- Holds the fixed end of an outrigger's hydraulic cylinder in a cast bracket, and is the journal on which that end turns.
- Datum: the outer face of the outboard cheek. The cheeks measure 103 mm over all, with 35 mm bores in line; each bears over 16.5 mm.
- Between them turns an eye 67 mm wide, on two greased bronze bushes of 35 mm bore, which bear 17 mm either side of the middle.
- The leg's sides sweep past 2.5 mm outside each cheek.
- An M6 threaded hole enters the outboard bore from the side, 8 mm in from the datum.
- Load: 78 kN across the pin at peak pressure.
- Mud and grit; fitted from outboard.
- 800 a year.

With only 2.5 mm beside the cheeks there is no room for a head, cap or clip. So the pin is exactly as long as the bracket is wide, 103 mm, and a set screw in the M6 hole keeps it. The screw's tip enters a groove 6.4 mm wide and 31 mm across, centred 8 mm from the end. As the groove runs all round, the pin needs no turning to find the screw.

Each cheek carries 39 kN, about 26 mm from the middle of the nearer bush. That bends the pin to 39,000 x 26 / 4,180 = about 240 MPa, so it is turned from hardened and tempered 42CrMo4. The journal is induction-hardened against grit, and ground to 34.92 mm for a running fit. The groove lies inside the cheek, away from the highest bending. The leading end has a longer chamfer to find the far bore.

CAD program (OpenSCAD, mm):

```openscad
// Flush pin. Lies flush in the outrigger bracket, where the leg sweeps over it; a set screw enters its groove.

$fn = 96;

SMALL_PIN = 35;
PLAY = 0.08;
BRACKET_W = 103;
SET_SCREW_X = 43.5;
SET_SCREW_TIP = 15.5;

r = (SMALL_PIN - PLAY) / 2;
groove = SET_SCREW_X - BRACKET_W / 2;

rotate_extrude()
    polygon([
        [0, -BRACKET_W],
        [r - 1, -BRACKET_W],
        [r, 2 - BRACKET_W],
        [r, groove - 3.2],
        [SET_SCREW_TIP, groove - 3.2],
        [SET_SCREW_TIP, groove + 3.2],
        [r, groove + 3.2],
        [r, -1],
        [r - 1, 0],
        [0, 0]
    ]);
```
